Side wall of the box that shields a lifter's grip valve. Positions are (distance from glass, height above hub), in mm.
- It screws to the flat side of a mast leg with M5 screws at 235, heights 513, 642 and 771.
- A folded cover closes the front and overlaps the wall's outside. The cover is 298 high, centred at 642. Its inner face stands at 488, with 2 mm inside bends.
- The cover is held by M5 screws from outside at 472, at the same three heights. They come out often, and nobody can reach a nut behind them.
- The grip valve, with filter and fittings about 0.5 kg, hangs inside on M4 screws at (442, 712) and (442, 768).
- Indoor use, 60 a year.

This wall carries half a kilogram and keeps hands off the valve, so 1.9 mm mild steel is enough. It stays flat and needs only laser cutting.

It is 298 mm high, like the cover, and 275 mm long. The front edge stops 3 mm short of the cover's inner face, which clears the 2 mm bend. The back edge runs 25 mm past the mast screws.

Three 5.5 mm holes take the mast screws. The three at the front are 6.4 mm, for self-clinching M5 nuts pressed in from inside: sheet this thin holds too little thread for screws that come out often. Two 4.5 mm holes carry the valve near the front edge, where the cover stiffens the wall once it is on.

The part in FreeCAD (millimetres):

```python
"""Left box side."""

import FreeCAD as App
import Part
from FreeCAD import Vector

T2 = 1.9
CLEAR = {3: 3.4, 4: 4.5, 5: 5.5, 6: 6.6, 8: 9, 12: 13}
BOX_Z, BOX_H, BOX_BACK, BOX_FRONT = 642, 298, 210, 490
COVER_BEND = 2
BOX_SCREW_ZS, BOX_SCREW_DEPTH, COVER_SCREW_DEPTH = [BOX_Z + k * 129 for k in (-1, 0, 1)], 235, 472
VALVE_DEPTH, VALVE_Z, VALVE_SCREW_PITCH = 442, 740, 56


def holes(d, *centres):
    return [Part.makeCylinder(d / 2, T2 + 2, Vector(x, y, -1)) for x, y in centres]


def box_side():
    length = BOX_FRONT - T2 - COVER_BEND - 1 - BOX_BACK
    plate = Part.makeBox(length, BOX_H, T2, Vector(BOX_BACK, BOX_Z - BOX_H / 2, 0))
    plate = plate.makeFillet(2, [e for e in plate.Edges if e.BoundBox.ZLength > T2 / 2])
    cuts = holes(CLEAR[5], *[(BOX_SCREW_DEPTH, z) for z in BOX_SCREW_ZS])
    cuts += holes(6.4, *[(COVER_SCREW_DEPTH, z) for z in BOX_SCREW_ZS])  # self-clinching nuts M5
    return plate.cut(cuts)


side = box_side()
side = side.cut(holes(CLEAR[4], *[(VALVE_DEPTH, VALVE_Z + s * VALVE_SCREW_PITCH / 2) for s in (-1, 1)]))

result = side
Part.show(result)
```
